Inner frame of a benchtop instrument: a deck bearing optics and pumps (34 N), and a wall between bleach spills and electronics. x is right of centre seen from behind, y from the back, z up.

Supports: floor z 17, M4 (32,60) (32,198) (32,350); rear wall y 4, foot to y 20, M4 x −140/−60, z 199; welded ledges z 188, y 282–292, 377–409.

Deck, z 190: motors 42.3 square (−13,77) (−13,163); pump tray M4 (−13,120) (−13,198); optics M4 (−58,112) (−154,112) (−72,386) (−147,386); cell, 34 across, leaves downward (−87,314); lid switch M4 (±8,376); circuit drawer M4 (−143,19) (−65,19); stage M4 (−43,306) (−43,322); damper (−2,238); hoses (−44,217) (−44,229) (−44,241) (−24,237) (−29.6,224) (−29.6,18) (3.6,18); cables (−163,62) (−31,262) (−115,28).

Wall, x 20, (y,z): damper (234,112); valves M4 y 190/220, z 34/58/82; sensor M4 (54,133) (54,159); filter M4 (150,135); service door M4 y 34/176, z 40/114; hose (86,146); cable (246,82).

Dampers: ports 24 apart, M3 47×24, lengthwise y.

400 yearly.

Deck, wall and foot are one 2 mm aluminium sheet, laser-cut and bent. The wall carries the deck's right edge straight down to the floor, and the corner between them has no seam for a spill to enter. The ledges carry the front, and a tab 110 mm wide, folded up at the back, takes the two rear studs.

The motors hang through 46.3 mm square openings with 2 mm to spare all round. The cell leaves through a 36 mm hole, 1 mm clear of its flange. The two front optics screws pass through 5.3 mm holes, since their nuts sit on a welded ledge whose position varies. The two rear ones get nuts pressed into the deck.

Most hoses pass through 7 mm holes and cables through 16 mm ones, sized for grommets. A 126 × 90 mm doorway in the wall gives access to the valves' hoses. The foot is cut away up to y 29, clear of the rear wall's own foot.

The sheet is left bare, so bleach must be wiped off before it pits.

CAD program (CadQuery, mm):

```python
"""Chassis."""

import cadquery as cq

T = 2  # sheet; bends have an inside radius of one thickness
BEND = 2 * T
HALF = 180
UNDER = 15
FLOOR = UNDER + T
BACK = 2
INSIDE = BACK + T
BAY_Z = 186
CLEAR = {2.5: 2.9, 3: 3.4, 4: 4.5, 5: 5.5}
CLINCH = {4: (5.4, 7.9), 5: (6.4, 8.7)}  # shank, body
ROOMY = 5.3
DECK, DECK_END, SIDE = BAY_Z + 2 * T, 391, 20  # deck's top and front edge, outer face of its wall
FLOOR_SCREWS = [(32, 60), (32, 198), (32, 350), (-140, 184), (-75, 184)]  # chassis, then the board tray's bracket
DECK_STUDS = [(-140, 199), (-60, 199)]
RACK_SCREWS = [(-143, 19), (-65, 19)]
GROMMETS, LASER_GROMMET = [(-163, 62), (-31, 262)], (-115, 28)  # only the laser's lies over the board, and it seals on its cable
DOOR, DOORWAY, DOOR_PITCH = (105, 77), (126, 90), (142, 74)  # in the wall, to the valves and their hoses
SWITCH_STUDS = [(-8, 376), (8, 376)]
PUMP_X = -13
PUMP_YS = (77, 163)
TRAY_STUDS = [(PUMP_X, 120), (PUMP_X, 198)]
TRACK = 19
PUMP_TUBE = 4.8
TUBE_R = TRACK - PUMP_TUBE / 2
MOTOR = 42.3
DAMPER_PORTS = 24
DAMPER_SCREWS = (24, 47)
WASTE_DAMPER, SHEATH_DAMPER = (-2, 238), (234, 112)  # x, y under the deck; y, z on the wall
FILTER_STUD = (150, 135)
VALVES = [(205, z) for z in (82, 58, 34)]
VALVE_PITCH = 30
WALL_SENSOR = (54, 146)
SENSOR_PITCH = 26
TRAY_HOLES, WALL_HOLE = [(PUMP_X + x, 18) for x in (-TUBE_R, TUBE_R)], (86, WALL_SENSOR[1])
DECK_HOLES = {"feed": (-44, 217), "outlet": (-44, 229), "sensor": (-44, 241), "waste": (-24, 237), "discharge": (PUMP_X - TUBE_R, 224)}
CELL_X = -87
CELL_Y = 314
PLATE_SCREWS = [(29, -202), (-67, -202), (15, 72), (-60, 72)]
CELL_WAY = 36
STAGE_REACH = 44
POST_SCREWS = [(0, -8), (0, 8)]
STAGE_X = CELL_X + STAGE_REACH


def grid(centre, dx, dy=0):
    """Two or four points about a centre."""
    return [(centre[0] + x, centre[1] + y) for x in sorted({-dx / 2, dx / 2}) for y in sorted({-dy / 2, dy / 2})]


def bores(part, plane, points, d):
    """Holes through the sheet, each down from a point on its surface."""
    return part.copyWorkplane(plane).pushPoints(points).circle(d / 2).cutBlind(-T)


VALVE_STUDS = [p for valve in VALVES for p in grid(valve, VALVE_PITCH)]
DOOR_SCREWS = grid(DOOR, *DOOR_PITCH)
BENCH_NUTS = [(CELL_X + x, CELL_Y + y) for x, y in PLATE_SCREWS]

start = INSIDE + BEND
deck = cq.Workplane("XY", origin=(0, 0, DECK))
wall = cq.Workplane("YZ", origin=(SIDE, 0, 0))

chassis = (
    cq.Workplane("XZ", origin=(0, DECK_END, 0))
    .moveTo(BEND - HALF, DECK)
    .lineTo(SIDE - BEND, DECK)
    .tangentArcPoint((BEND, -BEND))
    .lineTo(SIDE, FLOOR + BEND)
    .tangentArcPoint((T, -T))
    .lineTo(41, FLOOR + T)
    .lineTo(41, FLOOR)
    .lineTo(SIDE + T, FLOOR)
    .tangentArcPoint((-BEND, BEND))
    .lineTo(SIDE - T, DECK - BEND)
    .tangentArcPoint((-T, T))
    .lineTo(BEND - HALF, DECK - T)
    .close()
    .extrude(DECK_END - start)
)
upstand = (
    cq.Workplane("YZ", origin=(-152, 0, 0))
    .moveTo(20, DECK - T)
    .lineTo(start, DECK - T)
    .tangentArcPoint((-BEND, BEND))
    .lineTo(INSIDE, 205)
    .lineTo(INSIDE + T, 205)
    .lineTo(INSIDE + T, DECK + T)
    .tangentArcPoint((T, -T))
    .lineTo(20, DECK)
    .close()
    .extrude(110)
)
chassis = chassis.union(upstand)
chassis = bores(chassis, cq.Workplane("XZ", origin=(0, INSIDE, 0)), DECK_STUDS, 5)
chassis = chassis.cut(cq.Workplane("XY").box(60, 58, 16).translate((SIDE, 0, FLOOR)))  # clears the bulkhead's foot

for y in PUMP_YS:
    chassis = chassis.cut(
        cq.Workplane("XY", origin=(PUMP_X, y, DECK)).rect(MOTOR + 4, MOTOR + 4).extrude(-T).edges("|Z").fillet(3)
    )
for points, d in [(GROMMETS + [LASER_GROMMET], 16), ([(CELL_X, CELL_Y)], CELL_WAY), (list(DECK_HOLES.values()), 7), (TRAY_HOLES, 12),
                  (TRAY_STUDS + SWITCH_STUDS, 4), (RACK_SCREWS, CLEAR[4]),
                  (BENCH_NUTS[:2], CLINCH[4][0]), (BENCH_NUTS[2:], ROOMY), ([(STAGE_X + x, CELL_Y + y) for x, y in POST_SCREWS], CLEAR[4]),
                  (grid(WASTE_DAMPER, 0, DAMPER_PORTS), 13), (grid(WASTE_DAMPER, *DAMPER_SCREWS), CLEAR[3])]:
    chassis = bores(chassis, deck, points, d)

chassis = chassis.cut(
    cq.Workplane("YZ", origin=(SIDE, *DOOR)).rect(*DOORWAY).extrude(-T).edges("|X").fillet(8)
)
for points, d in [(grid(SHEATH_DAMPER, DAMPER_PORTS), 13), (grid(SHEATH_DAMPER, *DAMPER_SCREWS[::-1]), CLEAR[3]),
                  (VALVE_STUDS + grid(WALL_SENSOR, 0, SENSOR_PITCH) + [FILTER_STUD], 4), (DOOR_SCREWS, CLINCH[4][0]),
                  ([WALL_HOLE], 7), ([(SHEATH_DAMPER[0] + DAMPER_PORTS / 2, VALVES[0][1])], 16)]:
    chassis = bores(chassis, wall, points, d)

chassis = bores(chassis, cq.Workplane("XY", origin=(0, 0, FLOOR + T)), FLOOR_SCREWS[:3], 5)

result = chassis
```
